A splash-proof servo for model cars needs its underside closed. Origin at the middle of the underside, y toward the lead's end, z up, in mm.

1. It meets the case wall, 65.3 x 29.3 outside and 1.7 thick, at z 5.3. It must locate itself in that wall and hold a rubber frame, 0.8 wide and 1.5 high, squeezed by a fifth. The frame has an eyelet, 3.8 across, round each screw, under a post that stands in from the wall. At the lead's end a rubber grommet fills a notch in the wall, 8.4 wide, and stands on the seam; its flange inside the wall is 11 wide.
2. Six 2 mm screws pass upward at (±12.1, ±30.1) and (±12.1, -9.2). Heads are up to 4 across and 1.6 high and may not stand below z 0. Each has a 2 x 0.6 O-ring on its shank.
3. The motor, 22 across at y -14, ends at z 5.4; its tags reach z 2.8 at x ±7.
4. A circuit board, 25.2 wide, y -2.1 to 27.5, has its underside at z 12.4. It must not fall if its adhesive lets go in a 1 m parcel drop. Wires run beneath it.
5. 20,000 a year.

The motor's tags leave only 2.8 mm above the underside, so the floor is 1.7 mm thick and the cover is a shallow tray, moulded in PA6-GF30 with its parting at the seam.

Six notches, 1.6 mm high, take the full height of the screw heads. Each seat has a counterbore of 2.95 mm that squeezes the O-ring on the shank: 0.475 mm of gap for a 0.6 mm cord.

The frame lies in a groove 1.2 mm deep, so its 1.5 mm height is squeezed by 0.3. The groove is walled on both sides and widens round each screw. Seven tabs, 1.1 mm thick, stand 1.8 mm above the seam and fit inside the case wall with 0.02 mm of play; their chamfered tips lead them in. Lengthwise, one tab at the motor's end would locate the cover only toward that end: toward the lead's end only the screws would stop it, with 0.1 mm of play in their holes. So two of the tabs, 3 mm long, stand at the lead's end at x ±7.7, between the grommet's flange and the screw posts, with 0.7 mm free on each side.

Four posts rise to z 12, which is 0.4 mm under the board. They don't press on it, but catch it if it comes loose.

The model, in FreeCAD:

```python
"""Bottom cover."""

import math

import FreeCAD as App
import Part
from FreeCAD import Vector

LENGTH = 66
WIDTH = 30
CORNER_R = 1.2
DRAFT = 0.6  # degrees; the case is widest at the height Z_LUG
Z_LOW_SEAM = 5.3
SEAM_CHAMFER = 0.15
WALL = 1.7
ROOT_R = 0.4
Z_LUG = 40.4
SEAL_W = 0.8
EYELET_R = 1.9
SEAL_LAND = 0.6
GROOVE_DEPTH = 1.2
LIP_H, LIP_PLAY, LEAD_IN = 1.8, 0.02, 0.3  # the lips' play at the seam, which the draft closes at their tips
GROOVE_INSET = WALL + LIP_PLAY
SEAL_ROOM = (GROOVE_INSET - SEAL_LAND - SEAL_W) / 2
LOW_RIM_WALL, LOW_LIP, LOW_LIPS_Y = 2.55, (1.1, 4), (-23, 12.7)
LOW_END_LIPS = [(0, -1, 4), (-7.7, 1, 3), (7.7, 1, 3)]  # x, side and length; the two at the lead's end stand between the grommet's flange and the screw posts
SCREW_X, SCREW_Y, SIDE_SCREW_Y = 12.1, 30.1, -9.2
CORNER_SCREWS = [(sx * SCREW_X, sy * SCREW_Y) for sy in (-1, 1) for sx in (-1, 1)]
SIDE_SCREWS = [(sx * SCREW_X, SIDE_SCREW_Y) for sx in (-1, 1)]
CLEAR_D = 2.2
NOTCH_H, NOTCH_R, BOTTOM_DRAFT, BOTTOM_EDGE_R = 1.6, 2.5, 3, 0.6
SCREW_GLAND_D = 2.95
SCREW_GLAND_H = 0.75
STAGE_CENTRES = (14.2, 15, 15, 18)
Y_OUT = 18.2
Y_MID = Y_OUT - STAGE_CENTRES[3]
Y_MOTOR = Y_MID - STAGE_CENTRES[0]
MOTOR_D = 22
BOARD_Y = 12.7
Z_BOARD = 12.4
LEDGES, LEDGE_X, LEDGE_T, POST_GAP = (BOARD_Y - 13.4, BOARD_Y + 13.4), 11.2, 1.6, 0.4


def slant(height, angle=DRAFT):
    return height * math.tan(math.radians(angle))


def half_size(z, inset=0.0):
    """Half the width and half the length of the case at a height."""
    inset += slant(abs(Z_LUG - z))
    return WIDTH / 2 - inset, LENGTH / 2 - inset


def rounded(x, y, r, z, centre=(0, 0)):
    """A rounded rectangle at height z, from half its width and half its length."""
    arcs = []
    for i, (sx, sy) in enumerate([(1, 1), (-1, 1), (-1, -1), (1, -1)]):
        c = Vector(centre[0] + sx * (x - r), centre[1] + sy * (y - r), z)
        angles = [math.radians(90 * i + a) for a in (0, 45, 90)]
        arcs.append([c + Vector(r * math.cos(a), r * math.sin(a), 0) for a in angles])
    edges = []
    for arc, following in zip(arcs, arcs[1:] + arcs[:1]):
        edges.append(Part.Arc(*arc).toShape())
        if (following[0] - arc[2]).Length > 1e-6:
            edges.append(Part.LineSegment(arc[2], following[0]).toShape())
    return Part.Wire(edges)


def outline(z, inset=0.0, at=None, lean=0.0):
    """The case's plan at height z, drawn at that height or at another."""
    x, y = half_size(z, inset)
    r = max(CORNER_R - inset - slant(abs(Z_LUG - z)), 0.3)
    return rounded(x - lean, y - lean, r - lean, z if at is None else at)


def tapered(x, y, z, width, length, height, angle=DRAFT):
    """A block on a rectangle centred at x, y, which narrows from z up or down."""
    wires = []
    for level, inset in ((z, 0), (z + height, slant(abs(height), angle))):
        a, b = width / 2 - inset, length / 2 - inset
        corners = [(-a, -b), (a, -b), (a, b), (-a, b), (-a, -b)]
        wires.append(Part.makePolygon([Vector(x + u, y + v, level) for u, v in corners]))
    return Part.makeLoft(wires, True, True)


def room(z, inset, screws, foot, height, post_r):
    """The space inside the walls at a seam, with a post standing in from the wall round each screw."""
    x, y = half_size(z, inset)
    posts = []
    for sx, sy in screws:
        corner = abs(sy) == SCREW_Y
        centre = (sx + math.copysign(post_r, sx), sy + corner * math.copysign(post_r, sy))
        plan = rounded(2 * post_r, 2 * post_r if corner else post_r, post_r, foot, centre)
        posts.append(Part.Face(plan).extrude(Vector(0, 0, height)))
    return Part.makeBox(2 * x, 2 * y, height, Vector(-x, -y, foot)).cut(posts)


def hollow(z, end, screws, inset, post_r):
    """The room that a core leaves from a seam down to end, with its draft."""
    x, y = half_size(z, inset)
    posts = []
    for sx, sy in screws:
        post = Part.makeCone(post_r + slant(z - end), post_r, z - end, Vector(sx, sy, end))
        posts.append(post.rotated(Vector(sx, sy, 0), Vector(0, 0, 1), 180 if sx < 0 else 0))
    return tapered(0, 0, z, 2 * x, 2 * y, end - z).cut(posts)


def eased(part, z):
    """A core with the edges of its end at z rounded, so that the floor it forms has no notch."""
    return part.makeFillet(ROOT_R, [e for e in part.Edges if abs(e.CenterOfMass.z - z) < 0.01])


def lips(z, foot, size, sides, ends=()):
    """Tabs that stand up inside the mating part of a seam: along both sides (at y), and at the ends (at x, side, length). Their outer faces are upright."""
    thickness, length = size
    x, y = half_size(z, GROOVE_INSET)
    height = z + LIP_H - foot
    inside = Part.makeBox(2 * x, 2 * y, height, Vector(-x, -y, foot))
    blocks = [tapered(side * x, along, foot, 2 * thickness, length, height) for side in (-1, 1) for along in sides]
    blocks += [tapered(across, side * y, foot, width, 2 * thickness, height) for across, side, width in ends]
    tabs = []
    for block in blocks:
        tab = block.common(inside)
        top = [e for e in tab.Edges if e.CenterOfMass.z > z + LIP_H - 0.01]
        outer = [e for e in top if abs(e.CenterOfMass.x) > x - thickness / 4 or abs(e.CenterOfMass.y) > y - thickness / 4]
        tabs.append(tab.makeChamfer(LEAD_IN, outer))
    return tabs


def groove(z, screws):
    """A seam's groove, which widens round each screw for the seal's eyelet."""
    ring = Part.Face(outline(z, SEAL_LAND, at=z - GROOVE_DEPTH)).extrude(Vector(0, 0, GROOVE_DEPTH))
    return ring.cut(room(z, GROOVE_INSET, screws, z - GROOVE_DEPTH, GROOVE_DEPTH, EYELET_R + SEAL_ROOM))


z_groove = Z_LOW_SEAM - GROOVE_DEPTH
screws = CORNER_SCREWS + SIDE_SCREWS

rim_lean = slant(Z_LOW_SEAM - NOTCH_H, BOTTOM_DRAFT)
rim = Part.makeLoft([outline(Z_LOW_SEAM, at=NOTCH_H, lean=rim_lean), outline(Z_LOW_SEAM)], True, True)
rim = rim.makeFillet(BOTTOM_EDGE_R, [e for e in rim.Edges if e.CenterOfMass.z < NOTCH_H + 0.01])
rim = rim.makeChamfer(SEAM_CHAMFER, [e for e in rim.Edges if e.CenterOfMass.z > Z_LOW_SEAM - 0.01])

half_x, half_y = half_size(Z_LOW_SEAM)
cover = tapered(0, 0, Z_LOW_SEAM, 2 * half_x, 2 * half_y, -Z_LOW_SEAM, BOTTOM_DRAFT)
cover = cover.makeFillet(BOTTOM_EDGE_R, [e for e in cover.Edges if e.CenterOfMass.z < 0.01])
# Notches for the screw heads
cover = cover.common(room(Z_LUG, 0, screws, 0, NOTCH_H + BOTTOM_EDGE_R, NOTCH_R))
cover = cover.fuse(rim).removeSplitter()

# The tray, the lips, the seal's groove, and the posts that catch the board if it comes loose
cover = cover.cut(eased(hollow(Z_LOW_SEAM, WALL, screws, LOW_RIM_WALL, NOTCH_R + 0.9), WALL))
cover = cover.cut(Part.makeCylinder(MOTOR_D / 2 - ROOT_R, ROOT_R, Vector(0, Y_MOTOR, Z_LOW_SEAM - ROOT_R)))
cover = cover.fuse(lips(Z_LOW_SEAM, WALL, LOW_LIP, LOW_LIPS_Y, LOW_END_LIPS)).removeSplitter()
cover = cover.cut(groove(Z_LOW_SEAM, screws))
ledges = [
    tapered(side * (LEDGE_X + 0.2), y, WALL, 2.2, LEDGE_T, Z_BOARD - POST_GAP - WALL)
    for side in (-1, 1)
    for y in LEDGES
]
cover = cover.fuse(ledges).removeSplitter()
for x, y in screws:
    cover = cover.cut(Part.makeCylinder(CLEAR_D / 2, z_groove - NOTCH_H, Vector(x, y, NOTCH_H)))
    cover = cover.cut(Part.makeCylinder(SCREW_GLAND_D / 2, SCREW_GLAND_H, Vector(x, y, NOTCH_H)))

result = cover.removeSplitter()
Part.show(result)
```
